On top of a motor's terminal box, the electrician needs to see how the terminals are connected before opening it. The painted aluminium lid has a flat top of 59 x 102 mm, but round pockets for its screws, 11 mm in radius, cut into the flat, centred 27.5 mm and 48.5 mm from the middle. The lid warms to about 80 °C, and gets splashed and wiped. The marking must not pierce it or catch on sleeves and slings. One goes on each of 2,000 motors a year.

A printed self-adhesive foil needs no holes and is thin enough not to catch. PET of 0.2 mm stands the warmth, splashing and wiping; paper would not.

The label is 22 x 41 mm, set in the middle of the lid. Its corners are then 11 mm and 20.5 mm from the centre, and the nearest screw pocket begins about 21 mm further out, so the whole label sticks to flat metal even if it is put on a little askew.

The corners are rounded to 1 mm, since a sharp corner is where a foil starts to lift when it is wiped. It is cut on a steel-rule die.

The model, in build123d:

```python
"""Lid label."""

import math
from build123d import *

LID_LABEL = (22, 41)
COVER_LABEL = (48, 8)
FOIL = 0.2
QUARTERS = [(1, 1), (-1, 1), (-1, -1), (1, -1)]


def four(x, y):
    return [(i * x, j * y) for i, j in QUARTERS]


def rounds(corners):
    """Each corner of a closed line, as (point,) if it is sharp, or as (start, middle, end, centre) of its arc."""
    out = []
    for before, corner, after in zip(corners[-1:] + corners, corners, corners[1:] + corners[:1]):
        point = Vector(corner[:2])
        if len(corner) == 2:
            out.append((point,))
            continue
        back, on = ((Vector(c[:2]) - point).normalized() for c in (before, after))
        half, inward = math.radians(back.get_angle(on)) / 2, (back + on).normalized()
        leg, centre = corner[2] / math.tan(half), point + inward * (corner[2] / math.sin(half))
        out.append((point + back * leg, centre - inward * corner[2], point + on * leg, centre))
    return out


def outline(corners, plane=Plane.XY):
    """A face through corners (x, y), or (x, y, radius) where one is rounded."""
    area = sum(a[0] * b[1] - b[0] * a[1] for a, b in zip(corners, corners[1:] + corners[:1]))
    turns = [turn[:3] for turn in rounds(corners if area > 0 else corners[::-1])]
    edges = []
    for turn, following in zip(turns, turns[1:] + turns[:1]):
        edges += [Edge.make_three_point_arc(*turn)] if len(turn) > 1 else []
        edges.append(Edge.make_line(turn[-1], following[0]))
    with BuildSketch(plane) as face:
        add(Face(Wire(edges)))
    return face.sketch


def box_outline(width, length, radius):
    return [(x, y, radius) for x, y in four(width / 2, length / 2)]


LABELS = {
    "Lid label": (box_outline(*LID_LABEL, 1), None, FOIL),
    "Encoder label": (box_outline(*COVER_LABEL, 1), None, FOIL),
}


def flat_piece(corners, window, thickness):
    with BuildPart() as piece:
        with BuildSketch():
            add(outline(corners))
            if window:
                add(outline(window), mode=Mode.SUBTRACT)
        extrude(amount=thickness)
    return piece.part


result = flat_piece(*LABELS['Lid label'])
```
